Middle step of a small reducer between a motor and the brush roller of a robot vacuum. It takes the drive from a fast pinion and hands it on, slower, to an idler. All heights are from the motor's face.

- Driver: nylon pinion, 12 teeth, module 0.6, shift +0.3, from 2.2 to 5.6 mm.
- Driven: nylon idler, 32 teeth, module 0.6, shift -0.3, from 5.8 to 12.4 mm.
- Both axes are 13.2 mm from this part's own. Each of the two steps reduces by 8 to 3.
- It turns on a fixed 2 mm steel pin, between bosses that end at 2.25 and begin at 12.7 mm.
- About 3,100 rpm. A jammed roller puts 0.11 N m on it.
- Greased once, for life.
- Yearly need: 50,000.

Two steps of 8 to 3 on one pin call for a double gear: 32 teeth for the pinion and 12 for the idler. The shifts are -0.3 and +0.3, opposite to those of the partners, so both pairs keep their 13.2 mm.

The small teeth decide the shape. In a jam they carry 112 / 3.6 = 31 N. On a face of 3 mm that would be 58 MPa, close to the limit of acetal. So they use the idler's full 6.6 mm and see 26 MPa. They're 7.2 mm long, to overlap the idler at both ends. The large gear carries only 12 N, and 3 mm is enough. It also ends 0.4 mm below the idler.

The whole gear is 10.2 mm high, which leaves 0.25 mm between the bosses. Its bore is 2.1, for a free fit on the pin. Acetal slides well on steel and runs against nylon on both sides. It's moulded in one shot, with all teeth and the bore in the same half.

CAD program (FreeCAD, mm):

```python
"""Deck gear."""

import math

import FreeCAD as App
import Part
from FreeCAD import Vector


def polar(r, angle):
    return Vector(r * math.cos(math.radians(angle)), r * math.sin(math.radians(angle)), 0)


FINE = 0.6
SHIFT = 0.3
BACKLASH = 0.12
PINION = 12
GEAR = 32
FACE = 3
GEAR_PIN = 2
WIDE_FACE = 6.6  # the roller's last two meshes: 26 MPa at the roots when it jams


def gear_outline(teeth, module, shift):
    """Involute teeth of 20 degrees; one tooth points along +x."""
    pressure = math.radians(20)
    pitch = module * teeth / 2
    base, tip, root = pitch * math.cos(pressure), pitch + module * (1 + shift), pitch - module * (1.25 - shift)
    thick = module * (math.pi / 2 + 2 * shift * math.tan(pressure)) - BACKLASH / 2

    def half(r):
        at = math.acos(min(base / r, 1))
        return math.degrees(thick / (2 * pitch) + math.tan(pressure) - pressure - math.tan(at) + at)

    radii = (root, (max(root, base) + tip) / 2, tip)
    step, edges = 360 / teeth, []
    for k in range(teeth):
        rising, falling = ([polar(r, k * step + way * half(r)) for r in radii] for way in (-1, 1))
        edges += [Part.Arc(*rising).toShape(),
                  Part.LineSegment(rising[2], falling[2]).toShape(),
                  Part.Arc(*falling[::-1]).toShape(),
                  Part.LineSegment(falling[0], polar(root, (k + 1) * step - half(root))).toShape()]
    return Part.Face(Part.Wire(edges))


def slab(outline, z0, z1):
    """An extrusion without draft."""
    return outline.translated(Vector(0, 0, z0)).extrude(Vector(0, 0, z1 - z0))


def bore(d, mouth, end, lead):
    """A plain hole from its mouth up to its end, with a lead-in."""
    profile = Part.makePolygon([
        Vector(0, 0, mouth),
        Vector(d / 2 + lead, 0, mouth),
        Vector(d / 2, 0, mouth + lead),
        Vector(d / 2, 0, end),
        Vector(0, 0, end),
        Vector(0, 0, mouth),
    ])
    return Part.Face(profile).revolve(Vector(0, 0, 0), Vector(0, 0, 1), 360)


def cluster(module, top):
    gear = slab(gear_outline(GEAR, FINE, -SHIFT), 0, FACE)
    gear = gear.fuse(slab(gear_outline(PINION, module, SHIFT), FACE, top)).removeSplitter()
    return gear.cut(bore(GEAR_PIN + 0.1, 0, top, 0.2))


def make_deck_gear():
    """32 teeth, and 12 wide ones for the roller's idler. z = 0 is the large gear's free face, 2.4 from the motor's face."""
    return cluster(FINE, FACE + WIDE_FACE + 0.6)


result = make_deck_gear()
Part.show(result)
```
